Between an artificial hand's wrist unit and its palm covers a ring of bare metal would show and let dust in. Design the piece that closes it.

Take x from the wrist face toward the fingers, y toward the little finger, z out of the back, all from the wrist's centre. Inside is a round plate of 46 mm diameter, from x 3.5 to 7.5. Two pillars run forward from it, at y -24.7 to -17.9 and 17.4 to 24.2, both from z -0.5 to 11.1, with their edges rounded by 0.8. The wrist's flange, 50 mm across, ends at x 3.5. On the palm side a rubber pad begins at x 7.5; above z 5 a hard back cover begins at x 12, its edge leaning forward by 1 degree. The outside must run from the 50 mm circle into the hand's form, which at x 8 spans y -28 to 27.5 and z +/-25.5.

The flange of the thumb's boot overlaps this piece 0.6 deep, below z 4.2, on the thumb's side of a line from y -0.3 at x 3.5 to y 4 at x 7.5. No load beyond handling. Yearly need: 500.

A closed ring that must seal against metal, hard plastic and rubber is best made soft. It is pressed in chloroprene rubber, slips over the plate and needs no fastening features of its own. At the bare length of its gap it would only touch the wrist's flange, the pad and the cover, and a moulding one or two tenths short would leave a gap. So it is 0.3 mm longer at the wrist end, to x 3.2, and the flange squeezes it as the wrist is screwed on.

The bore is 46 mm, the plate's own size. At the wrist end the wall is 2 mm on the y and z axes, from 46 to 50 mm, and about 1.75 mm at its thinnest between them, where the draft of the hand's form draws the outside in; toward the palm it thickens as the hand's form widens, to almost 5 mm on the thumb's side.

On the back, the cover starts 4.5 mm later than the palm pad. There the band continues as a lip to x 12, with a wall of 1.5 mm, and its end leans by the same 1 degree as the cover's edge, so the joint stays even.

The lip needs room that the two pillars take: from x 7.5 to about 9 their outer back corners stand up to 1 mm into its 1.5 mm wall. Hollowed out for them, the lip would keep only 0.5 mm of rubber there. So the plate's designer is asked to bevel those corners, 1.7 mm along y and 4 mm along z, from x 7.5 to 10. The lip is drawn for the bevelled pillars, with its full wall, and fits only with them.

A rebate 0.6 deep takes the thumb boot's flange and gives it a bonding face. Under it the wall at the wrist end is 1.4 mm on the axes and down to about 1.1 mm between them; at the pad it is about 4 mm on the thumb's side, but only 1.9 mm in the middle of the palm. The ring comes off its core along x.

The model, in CadQuery:

```python
"""Wrist band."""

import math
import cadquery as cq

FLANGE = (1, 3.5)
PALM = [
    (FLANGE[1], -25, 25, -25, 25, 2, 0), (8, -28, 27.5, -25.5, 25.5, 2.2, 0), (16, -33, 31.5, -25, 26, 2.6, 0),
    (26, -37, 35, -24, 26, (3, 3.2), 0), (38, -40, 38, -21.5, 25, (3.3, 4), 0), (54, -41.5, 40.5, -18, 23.5, (3.5, 4.6), 0),
    (70, -42.5, 42, -16, 21.3, (3.5, 5), 0), (79, -42.5, 42.5, -16, 19.3, (3.3, 5), 0), (92, -42.5, 42.5, -16, 15, (3.1, 5), 0),
]
SEAM_Z, SEAM_W, BAND_END, BAND_DRAFT = 5, 0.8, (7.5, 12), 0.6  # cover against pad; the wrist band's end on the palm and on the back
COVER_WALL = 1.5
GROOVE_DEPTH = 0.6
BASE_D = 46
SQUEEZE = 0.3  # how far the free ring stands out past its gap, for the wrist's flange to press back
GAITER_FLANGE = [(0, -50), (52, -50), (62.4, -34), (62.4, 11), (14, 11), (0, -4)]


def section(x, y0, y1, z0, z1, above, below, mid, slope):
    """The outline across x, widest at mid. above, below: 2 an ellipse, 6 nearly square; slope is the draft."""
    y, half, edges = (y0 + y1) / 2, (y1 - y0) / 2, []
    for high, power in ((z1 - mid, above), (z0 - mid, below)):
        lean = min(slope * abs(high), 0.6 * half)
        turns = [k * math.pi / 400 for k in range(401)]
        rise = [abs(math.sin(t)) ** (2 / power) if 0 < k < 400 else 0 for k, t in enumerate(turns)]
        fine = [
            (x, y + (half - lean * r) * math.copysign(abs(math.cos(t)) ** (2 / power), math.cos(t)), mid + high * r)
            for t, r in zip(turns, rise)
        ]
        run = [0]
        for a, b in zip(fine, fine[1:]):
            run.append(run[-1] + math.dist(a, b))
        points, i = [cq.Vector(*fine[0])], 0
        for k in range(1, 12):
            s = run[-1] * k / 12
            while run[i + 1] <= s:
                i += 1
            a, b = cq.Vector(*fine[i]), cq.Vector(*fine[i + 1])
            points.append(a + (b - a) * ((s - run[i]) / (run[i + 1] - run[i])))
        points.append(cq.Vector(*fine[-1]))
        ways = [cq.Vector(0, -lean, way * high).normalized() * (run[-1] / 12) for way in (1, -1)]
        edges.append(cq.Edge.makeSpline(points, tangents=ways, parameters=list(range(13)), scale=False))
    return cq.Wire.assembleEdges(edges)


def even(rows, count):
    """Rows at even steps, on curves that pass through the given ones and never overshoot them."""
    steps = [math.hypot(b[0] - a[0], b[1] - a[1]) for a, b in zip(rows, rows[1:])]
    rates = [[(v - u) / h for u, v in zip(a, b)] for a, b, h in zip(rows, rows[1:], steps)]
    slopes = [
        rates[0],
        *([2 * p * q / (p + q) if p * q > 0 else 0 for p, q in zip(a, b)] for a, b in zip(rates, rates[1:])),
        rates[-1],
    ]
    out = []
    for i in range(count):
        s, k = i * sum(steps) / (count - 1), 0
        while k < len(steps) - 1 and s > steps[k]:
            s, k = s - steps[k], k + 1
        t, h = s / steps[k], steps[k]
        out.append([
            (1 + 2 * t) * (1 - t) ** 2 * a + t * (1 - t) ** 2 * h * p + t * t * (3 - 2 * t) * b + t * t * (t - 1) * h * q
            for a, b, p, q in zip(rows[k], rows[k + 1], slopes[k], slopes[k + 1])
        ])
    return out


def body(rows, wall=0.0, draft=0.0, count=20):
    """A smooth solid along x. With a wall: the room inside, which runs past open ends."""
    rows = [(*r[:5], *(r[5] if isinstance(r[5], tuple) else (r[5], r[5])), r[6]) for r in rows]
    near = [(rows[max(k - 1, 0)], rows[min(k + 1, len(rows) - 1)]) for k in range(len(rows))]
    rows = [
        (r[0], *(r[i] + wall * math.hypot(1, (b[i] - a[i]) / (b[0] - a[0])) * (1 if i % 2 else -1) for i in range(1, 5)), *r[5:])
        for r, (a, b) in zip(rows, near)
    ]
    rows[0] = (rows[0][0] - 0.2 * wall, *rows[0][1:])
    rows[-1] = (rows[-1][0] + 0.2 * wall, *rows[-1][1:])
    slope = math.tan(math.radians(draft))
    return cq.Solid.makeLoft([section(*r, slope) for r in even(rows, count)])


def palm(wall=0.0):
    return cq.Workplane(obj=body(PALM, wall, draft=1.5))


def gaiter_seat():
    """The side of the palm that the gaiter's flange covers."""
    return (
        cq.Workplane("XY", origin=(0, 0, -30))
        .polyline(GAITER_FLANGE).close()
        .extrude(SEAM_Z - SEAM_W + 30)
    )


rebate = gaiter_seat().cut(palm(GROOVE_DEPTH))

room = (
    palm(COVER_WALL)
    .cut(cq.Workplane("YZ").rect(100, 80).extrude(BAND_END[0]))
    .union(cq.Workplane("YZ").circle(BASE_D / 2).extrude(BAND_END[1] + 1))
)

reach = (
    cq.Workplane("XZ")
    .polyline([
        (0, -40), (BAND_END[0], -40), (BAND_END[0], SEAM_Z),
        (BAND_END[1], SEAM_Z), (BAND_END[1] + BAND_DRAFT, 40), (0, 40),
    ])
    .close()
    .extrude(50, both=True)
)

part = palm().intersect(reach).cut(room).cut(rebate)

# lengthens the wrist end as it stands, rebate and all
wrist_end = part.faces("<X").val()
part = part.union(cq.Workplane(obj=cq.Solid.extrudeLinear(wrist_end, cq.Vector(-SQUEEZE, 0, 0))))

result = part
```
